A clear plastic camera dome on a boat's roof needs a base that closes it watertight to IP67 and carries the camera's gear, in salt spray and sun; 24 a year. The dome is 3 mm thick and 252 mm across inside at its foot, narrowing by 1.2° a side; a ring round it takes eight M4 screws, radially, 6 mm above the base's floor. The base lies on a 262/216 mm gasket, and eight M5 bolts come up through the roof at 119.5 mm radius, evenly spaced from 22.5° off the boat's centreline. Inside, measured from the centre with forward and port negative, a camera support is screwed from below with M4 at 69 and 92, 32 to each side. Two electronic units take M4 at (-50, ±26), (-33, -52) and (5, -52). One M20 cable gland passes the middle.

Everything round here shares one axis, and two faces must seal, so I turn it from 6061-T6 plate.

A 4 mm floor, 266 mm across, seals on the gasket. On it stands a rim 250.8 mm outside, 231 inside and 18 mm high, which enters the dome with 0.2 to 0.6 mm of room. Its O-ring groove lies 13.5 mm above the floor and is cut down to 247 mm. A 3 mm cord then has 2.2 mm of space and is squeezed by about a quarter. The dome's screws sit below that ring, on the wet side, so they can't leak inward.

The rim also gives depth for blind threads: M5 from below, 10 mm deep, and M4 from the side, 6.5 mm. The two rows are offset by 22.5° so that they don't meet. The holes for support and units are countersunk underneath, inside the gasket's bore, where it is dry. The gland has a 20.3 mm hole.

CAD program (FreeCAD, mm):

```python
"""Dome base. z = 0 is the roof, 1.7 mm under the base, and the floor's top is z = 5.7; -x is forward and -y is port."""

from math import cos, radians, sin

import FreeCAD as App
import Part
from FreeCAD import Vector

SIDES = (-1, 1)  # port, starboard
PITCH = {3: 0.5, 4: 0.7, 5: 0.8, 6: 1, 8: 1.25, 10: 1.5}  # ISO 261
CLEAR = {3: 3.4, 4: 4.5, 5: 5.5, 6: 6.6, 8: 9, 10: 11}  # ISO 273, medium
LEAD_IN = 0.5
FITTINGS = {  # thread and its length; the (diameter, height) of each step of what stands before the wall
    "Cable gland": (20, 13, [(27, 5), (20, 6), (25, 16)]),
}
PANEL_PLAY = 0.3
UNIT_INSET = 9
ORING_GROOVE = 4
DOME_BASE_D = 266
DOME_FLOOR = 4
DOME_SCREWS = 8
DOME_SPIGOT = (250.8, 231)
DOME_SPIGOT_H = 18
DOME_SCREW_UP = 6
DOME_ORING = (247, 13.5)
DOME_BOLT_R = 119.5
GASKET = (262, 216, 2)
GASKET_SQUEEZE = 0.3
PORTAL_SCREW_X = (69, 92)
PORTAL_SCREW_Y = 32
DOME_UNITS = {"Gimbal controller": ((44, 70, 20), (-50, 0), 5), "Camera injector": ((56, 24, 16), (-14, -52), 3)}
TAPPED = dict(dome=6.5, roof=10)  # depths of blind threads
UP = Vector(0, 0, 1)


def drill(part, places, d, deep, over=1):
    """Holes at places (point, direction into the part)."""
    return part.cut([Part.makeCylinder(d / 2, over + deep, point - into * over, into) for point, into in places])


def core_depth(d, deep):
    """How far the tap drill goes under a blind thread."""
    return deep + 2.5 * PITCH[d]


def tap(part, places, d, deep):
    """Blind threads with the rest of their drilled holes."""
    part = drill(part, places, d, deep)
    return drill(part, places, d - PITCH[d], core_depth(d, deep))


def countersink(part, places, d, deep):
    """Clearance holes for ISO 10642 screws."""
    part = drill(part, places, CLEAR[d], deep)
    return part.cut([Part.makeCone(1.12 * d, 0.12 * d, d, point, into) for point, into in places])


def turned(outside, inside):
    """Revolves two contours of (diameter, z), each rising in z."""
    points = [Vector(d / 2, 0, z) for d, z in outside + inside[::-1]]
    profile = Part.Face(Part.makePolygon(points + points[:1]))
    return profile.revolve(Vector(0, 0, 0), UP, 360)


def around(count, r, start=0):
    """Points (x, y) on a circle."""
    return [(r * cos(radians(start + k * 360 / count)), r * sin(radians(start + k * 360 / count))) for k in range(count)]


def radial(count, d, z, start=0):
    """Places around a cylinder about z, each looking in to its axis."""
    return [(Vector(x, y, z), Vector(-x, -y, 0).normalize()) for x, y in around(count, d / 2, start)]


def under(points, z):
    """Places at points (x, y) on an underside, looking up."""
    return [(Vector(x, y, z), UP) for x, y in points]


def unit_screws(size, place=(0, 0), *_):
    """The two screws under a unit, along its longer side."""
    reach = [(max(size[:2]) / 2 - UNIT_INSET) * (k == (size[1] > size[0])) for k in (0, 1)]
    return [(place[0] + side * reach[0], place[1] + side * reach[1]) for side in SIDES]


def screws_under(units):
    return [point for unit in units.values() for point in unit_screws(*unit)]


DOME_BASE_Z = GASKET[2] - GASKET_SQUEEZE
DOME_FLOOR_Z = DOME_BASE_Z + DOME_FLOOR
DOME_TOP_Z = DOME_FLOOR_Z + DOME_SPIGOT_H
DOME_GLAND_D = FITTINGS["Cable gland"][0] + PANEL_PLAY
DOME_ORING_Z = DOME_FLOOR_Z + DOME_ORING[1]
DOME_GROOVE = (DOME_ORING[0], DOME_ORING_Z - ORING_GROOVE / 2, DOME_ORING_Z + ORING_GROOVE / 2)
OUTSIDE = [
    (DOME_BASE_D - 2 * LEAD_IN, DOME_BASE_Z),
    (DOME_BASE_D, DOME_BASE_Z + LEAD_IN),
    (DOME_BASE_D, DOME_FLOOR_Z - LEAD_IN),
    (DOME_BASE_D - 2 * LEAD_IN, DOME_FLOOR_Z),
    (DOME_SPIGOT[0], DOME_FLOOR_Z),
    (DOME_SPIGOT[0], DOME_GROOVE[1]),
    (DOME_GROOVE[0], DOME_GROOVE[1]),
    (DOME_GROOVE[0], DOME_GROOVE[2]),
    (DOME_SPIGOT[0], DOME_GROOVE[2]),
    (DOME_SPIGOT[0], DOME_TOP_Z - LEAD_IN),
    (DOME_SPIGOT[0] - 2 * LEAD_IN, DOME_TOP_Z),
]
INSIDE = [
    (DOME_GLAND_D + 2 * LEAD_IN, DOME_BASE_Z),
    (DOME_GLAND_D, DOME_BASE_Z + LEAD_IN),
    (DOME_GLAND_D, DOME_FLOOR_Z - LEAD_IN),
    (DOME_GLAND_D + 2 * LEAD_IN, DOME_FLOOR_Z),
    (DOME_SPIGOT[1], DOME_FLOOR_Z),
    (DOME_SPIGOT[1], DOME_TOP_Z - LEAD_IN),
    (DOME_SPIGOT[1] + 2 * LEAD_IN, DOME_TOP_Z),
]
PORTAL_FEET = [(x, side * PORTAL_SCREW_Y) for side in SIDES for x in PORTAL_SCREW_X]
UNDER_BASE = under(PORTAL_FEET + screws_under(DOME_UNITS), DOME_BASE_Z)
BASE_TAPS = under(around(DOME_SCREWS, DOME_BOLT_R, 180 / DOME_SCREWS), DOME_BASE_Z)


def dome_screws(d):
    return radial(DOME_SCREWS, d, DOME_FLOOR_Z + DOME_SCREW_UP)


base = turned(OUTSIDE, INSIDE)
base = tap(base, dome_screws(DOME_SPIGOT[0]), 4, TAPPED["dome"])
base = tap(base, BASE_TAPS, 5, TAPPED["roof"])
base = countersink(base, UNDER_BASE, 4, DOME_FLOOR)

result = base
Part.show(result)
```
